Three cables enter the control cabinet of a welding positioner from below: mains, hand pendant and foot pedal. This part is the cabinet's floor.

- The cabinet's shell is folded from 2 mm sheet, 600 mm wide and 210 mm deep outside, with outside corners of 5 mm radius. The floor is welded under it, all round, and must not stand out beyond it.
- Each cable has an M20 nylon gland, with nuts about 30 mm over their corners inside.
- Seen from the door and measured from the middle, the mains terminals hang 175 mm to the right. The plugs for pedal and pendant are 30 mm to the left and right.
- Devices stand on a plate whose face is 16 mm from the cabinet's back.
- The cabinet is to reach IP54, in a hall with grinding dust.
- Production is 20 cabinets a year.

IP54 and a welded edge settle most of this. The plate is 2 mm DC01 sheet, the same thickness as the shell, so the thin weld all round heats both evenly. It is laser-cut to 600 × 210 mm with 5 mm corners, flush with the shell, and needs no bend.

The only openings are three 20.4 mm holes, a close fit for M20 glands, so that their seals cover the edge.

Each hole lies below the place its cable goes to. The mains hole is 200 mm right of the middle, by the terminals. The other two are 30 mm to each side, straight under their plugs. At 60 mm apart, their 30 mm nuts leave room for a spanner.

All three are 85 mm from the back. That is 69 mm in front of the mounting plate, so the cables rise freely ahead of it and a hand can hold the nuts.

CAD program (OpenSCAD, mm):

```openscad
// Gland plate. Seen from the door, x runs to the right from the middle; y runs from the cabinet's back to the door, and z down from the plate's inner face.

$fn = 96;

BEND_RATIO = 1.5;  // inside radius of a bend, in thicknesses
SHEET_T = 2;
CABINET_W = 600;
CABINET_D = 210;
GLANDS = [200, 30, -30];  // mains, pendant and pedal
GLAND_Z = 85;
GLAND_D = 20;

// Holes along z through the part
module through(points, d) {
    for (p = points)
        translate(p)
            cylinder(d = d, h = 1000, center = true);
}

CABINET_R = (BEND_RATIO + 1) * SHEET_T;

module cabinet_top() {
    linear_extrude(SHEET_T)
        offset(r = CABINET_R)
            offset(delta = -CABINET_R)
                translate([-CABINET_W / 2, 0])
                    square([CABINET_W, CABINET_D]);
}

difference() {
    cabinet_top();
    through([for (u = GLANDS) [u, GLAND_Z, 0]], GLAND_D + 0.4);
}
```
